Each arm of a toy robot hangs on a swinging bracket that folds the shoulder up and inward through 55 degrees. Taking the bracket's pivot as datum, the arm's ball joint lies 32 mm outward and 12.7 up when unfolded. The torso gives a 4.4 mm post to turn on, and two round faces, about 7 mm across and 3.4 mm apart, that are screwed shut on the bracket and spring slightly; it leaves through a window in the torso's side, 6 mm from the pivot. The arm's ABS socket takes a 7 mm ball between two round seats of 4.4 mm, in front and behind, with a squeeze of about 15 N, and opens toward the pivot. The arm weighs 8 g and its hand holds 5 g, 63 mm from the ball, which asks 10 N mm at the pivot. Both joints must turn smoothly for years. One design should serve left and right: 200,000 a year.

Both ends rub on ABS under load, so I choose acetal, which slides on it with a friction of about 0.2 and does not gall.

The hub is 8 mm across and 3.6 thick, 0.2 more than the room between the torso's faces; that squeeze is the brake. Its bore is 4.6 mm for the 4.4 mm post. The arm is 4.6 mm deep and widens toward the hub, where bending is greatest. At the far end a thicker collar leads into a 3.8 mm stem, slim enough for the socket to swing round it.

A solid 7 mm ball would sink as it cools. A 2.2 mm hole cores it from the far end through three quarters of its width. The hole runs along the stem, away from the front and rear seats, so they always run on whole surface.

The piece is alike front and back. Turned round, it fits the other shoulder, and one cavity shape does both. The mould parts through the middle, with one side pin for the ball.

The part in FreeCAD (millimetres):

```python
"""Shoulder link. Carries an arm on its ball, and swings it up and inward. Its pivot is the origin."""

import math
import FreeCAD as App
import Part
from FreeCAD import Vector


def rect(across, up):
    """The outline between two values of each coordinate."""
    return [(across[0], up[0]), (across[0], up[1]), (across[1], up[1]), (across[1], up[0])]


DRAFT = 1
SLIGHT = 0.6
GAP, PLAY = 0.2, 0.1  # the collar's lap over the stem; round the post
LEAD_IN = 0.3  # chamfer of pins and bores
SHOULDER_BALL = (7, 4.4, 0.24, 0.36)
STEM_D = 3.8
POST_D = 4.4
LINK_REACH = (32, 12.7)
LINK_THICKNESS, LINK_WIDTH, LINK_HUB_D, LINK_BEND, LINK_STEM = 3.6, 4.6, 8, 9, 6.5
LINK_SLANT = math.degrees(math.atan2(LINK_REACH[1], LINK_REACH[0] - LINK_BEND))
LINK_COLLAR = (1.6, 6.6, 4.2)  # at the root of the stem: length, height, thickness
CORE_D, BALL_CORE = 2.2, 0.75  # the hole that cores the ball; it runs along the stem, off the seats' paths, this share of the way through


def span(width, middle=0):
    return middle - width / 2, middle + width / 2


def polar(centre, radius, angle):
    return centre[0] + radius * math.cos(math.radians(angle)), centre[1] + radius * math.sin(math.radians(angle))


def normal(a, b):
    """The unit normal to the left of the way from a to b."""
    return Vector(a[1] - b[1], b[0] - a[0], 0).normalize()


def mitre(a, b, distance):
    """The shift of a corner whose two sides, with normals a and b, move by distance."""
    return (a + b) * (distance / (1 + a.dot(b)))


def strip(line, width):
    """The outline of a band along a line of straight pieces."""
    points = [Vector(x, y, 0) for x, y in line]
    normals = [normal(a, b) for a, b in zip(line, line[1:])]
    mitres = [mitre(a, b, width / 2) for a, b in zip([normals[0], *normals], [*normals, normals[-1]])]
    left = [p + m for p, m in zip(points, mitres)]
    right = [p - m for p, m in zip(points, mitres)]
    return [(p.x, p.y) for p in left + right[::-1]]


def inset(corners, distance):
    """A clockwise outline with all its sides moved inward."""
    normals = [normal(a, b) for a, b in zip(corners, corners[1:] + corners[:1])]
    shifts = [mitre(normals[i - 1], normals[i], distance) for i in range(len(corners))]
    return [(x - s.x, z - s.y) for (x, z), s in zip(corners, shifts)]


def outline(corners, y):
    """A closed wire through (x, z) corners."""
    points = [Vector(x, y, z) for x, z in corners]
    return Part.makePolygon(points + points[:1])


def slab(corners, thickness, slope=DRAFT):
    """The two halves of a pad with draft both ways from the mould's parting."""
    narrow = inset(corners, thickness / 2 * math.tan(math.radians(slope)))
    return [Part.makeLoft([outline(corners, 0), outline(narrow, end)], True, True) for end in span(thickness)]


def link_outline():
    """The shoulder link's arm, which deepens toward the hub; its last two corners end its lower edge."""
    reach, rise = LINK_REACH
    corners = strip([(0, 0), (reach - LINK_BEND, rise), (reach - LINK_STEM, rise)], LINK_WIDTH)
    return [*corners[:-1], polar((0, 0), LINK_HUB_D / 2 - PLAY, LINK_SLANT - 90)]


(reach, rise), half = LINK_REACH, LINK_THICKNESS / 2
arm = slab(link_outline(), LINK_THICKNESS)

hub_r = LINK_HUB_D / 2
hub_end_r = hub_r - half * math.tan(math.radians(DRAFT))
hub = [Part.makeCone(hub_r, hub_end_r, half, Vector(0, 0, 0), Vector(0, way, 0)) for way in (-1, 1)]

length, height, thickness = LINK_COLLAR
collar = slab(rect((reach - LINK_STEM - length, reach - LINK_STEM + GAP), span(height, rise)), thickness)

stem = Part.makeCylinder(STEM_D / 2, LINK_STEM, Vector(reach - LINK_STEM, 0, rise), Vector(1, 0, 0))

# a ball whose poles lie on a line along x
diameter = SHOULDER_BALL[0]
ball = Part.makeSphere(diameter / 2, Vector(reach, 0, rise), Vector(1, 0, 0))

link = arm[0].multiFuse([arm[1], *hub, *collar, stem, ball]).removeSplitter()

# the pin that cores the ball out from its far end
core_start = reach + diameter * (0.5 - BALL_CORE)
core_length = reach + 3 * diameter - core_start
core_end_r = CORE_D / 2 + core_length * math.tan(math.radians(SLIGHT))
link = link.cut(Part.makeCone(CORE_D / 2, core_end_r, core_length, Vector(core_start, 0, rise), Vector(1, 0, 0)))

bore = POST_D / 2 + PLAY
link = link.cut(Part.makeCylinder(bore, LINK_THICKNESS, Vector(0, -half, 0), Vector(0, 1, 0)))
for way in (-1, 1):
    link = link.cut(Part.makeCone(bore + LEAD_IN, bore, LEAD_IN, Vector(0, way * half, 0), Vector(0, -way, 0)))

result = link.removeSplitter()
Part.show(result)
```
